Two of these, facing each other across the armature, make the field of a 180 V DC motor. That is 20,000 a year, for a gearmotor that must cost under 130 euros complete.

Each pole should send about 2.25 mWb into the core. The datum is the motor axis and the middle of the core's length.

- Core: 57 mm across, 90 mm long, 12 slots, turning at 2,500 rpm. Keep an air gap of 0.5 to 0.8 mm.
- Steel tube round the magnets, which returns the flux: 78 mm bore, free for 69 mm rearward and 83 mm forward.
- Two M5 bolts run the length of the tube, 33.5 mm from the axis, midway between the poles.

The brushes switch each coil while its sides pass midway between the poles, so the field should be weak there.

Cost points to ferrite, and the room allows it. I estimate 0.38 T at the inner face, which over the core gives 0.38 T × 66 × 90 mm = 2.26 mWb.

The arc fills the space from the tube to a 0.6 mm air gap, so it is 9.9 mm thick. Against so short a gap it keeps most of its remanence.

It spans 130°. The 50° left between the two magnets is wider than one 30° slot pitch, so coils are switched in a weak field. The bolts pass there with more than 11 mm to spare.

At 105 mm it overhangs the core by 7.5 mm at each end, and flux from the overhang enters the core too.

The piece is one constant section, pressed, fired and then ground on both arcs, because firing shrinkage is too coarse for the air gap. The outer arc is ground to 77.92 mm, which leaves 0.04 mm for glue. All four long edges are bevelled 1.5 mm, as sharp ferrite edges chip.

CAD program (OpenSCAD, mm):

```openscad
// Magnet. An arc of ferrite, drawn finished; stock, here 0, is what the two ground faces carry before grinding.
// The z axis is the motor axis and points forward. z = 0 is the magnet's rear end, 52.5 mm behind the middle of the core.

$fn = 180;

PLAY = 0.08;
TUBE_BORE = 78;
CORE_D = 57;
MAGNET_L = 105;
MAGNET_ANGLE = 130;
AIR_GAP = 0.6;
MAGNET_BEVEL = 1.5;

stock = 0;

outer_r = (TUBE_BORE - PLAY) / 2 + stock;
inner_r = CORE_D / 2 + AIR_GAP - stock;
bevel = MAGNET_BEVEL + stock;

function polar(r, angle) = [r * cos(angle), r * sin(angle)];

// Points along an arc about the origin
function arc(r, start, end) =
    let (steps = ceil($fn * abs(end - start) / 360))
    [for (i = [0 : steps]) polar(r, start + (end - start) * i / steps)];

// Angle that a length along the arc spans
function arc_angle(length, r) = length / r * 180 / PI;

module magnet_profile() {
    half = MAGNET_ANGLE / 2;
    outer_half = half - arc_angle(bevel, outer_r);
    inner_half = half - arc_angle(bevel, inner_r);

    polygon(concat(
        [polar(inner_r + bevel, -half), polar(outer_r - bevel, -half)],
        arc(outer_r, -outer_half, outer_half),
        [polar(outer_r - bevel, half), polar(inner_r + bevel, half)],
        arc(inner_r, inner_half, -inner_half)
    ));
}

linear_extrude(height = MAGNET_L)
    magnet_profile();
```
